The keyboard tray on a clean-room machine swings through 75° between folded and level, and a hand lever locks it by pressing an M6 stud on to the pivot journal at the tray's left end. From the outer face of the fixed aluminium block, the block's 14 mm bore runs 22 mm deep and the stud presses radially at 11 mm; the tray's aluminium bar begins at 23 mm, with a coaxial 8 mm bore 17.5 mm deep and an M4 set screw from the side at 31 mm. Leaning on the tray's front left corner with 200 N loads the journal across its axis with about 410 N (195 N directly, 216 N as its share of the end stop's reaction), and we build 20 trays a year.

The journal has to turn in the block, stay fixed in the bar, and give the lever something to grip. It is a stepped pin 40 mm long: 13.9 mm in diameter for 23 mm, then 7.98 mm for 17 mm.

The thick end gives the clamp leverage. For the same stud force, friction at a 6.95 mm radius holds 1.7 times the torque that it would on an 8 mm pin. Its 0.1 mm of play lets the tray swing when released. It is 1 mm longer than the block's bore, so it also spans the gap to the bar.

The thin end is glued with 0.02 mm of play and stops 0.5 mm short of the bore's end, so the shoulder seats. A flat at 27 to 35 mm lets the set screw carry torque too.

Bending is worst at the step: 410 N × 12 mm / 49.9 mm³ = 99 MPa, about half the yield of 303 stainless. That steel also resists the stud's tip better than aluminium, and turns easily from bar.

The model, in OpenSCAD:

```openscad
// Clamp journal.

$fn = 96;

SNUG = 0.05;
LEAD_IN = 0.5;
BOND_GAP = 0.02;
PIVOT_PIN = [8, 40];
CLAMP_JOURNAL = [14, 23];
JOURNAL_FLAT = [27, 35];
SHAFT_FLAT = 0.5;

function span(extent) = extent[1] - extent[0];
function mid(extent) = (extent[0] + extent[1]) / 2;

// The flat for a set screw, on a shaft along z.
module shaft_flat(d, zs) {
    translate([d - SHAFT_FLAT, 0, mid(zs)])
        cube([d, d, span(zs)], center = true);
}

// The journal and its pin, with a lead-in at both ends.
module shaft() {
    journal_r = CLAMP_JOURNAL[0] / 2 - SNUG;
    pin_r = (PIVOT_PIN[0] - BOND_GAP) / 2;
    rotate_extrude()
        polygon([
            [0, 0],
            [journal_r - LEAD_IN, 0],
            [journal_r, LEAD_IN],
            [journal_r, CLAMP_JOURNAL[1]],
            [pin_r, CLAMP_JOURNAL[1]],
            [pin_r, PIVOT_PIN[1] - LEAD_IN],
            [pin_r - LEAD_IN, PIVOT_PIN[1]],
            [0, PIVOT_PIN[1]]
        ]);
}

difference() {
    shaft();
    shaft_flat(PIVOT_PIN[0], JOURNAL_FLAT);
}
```
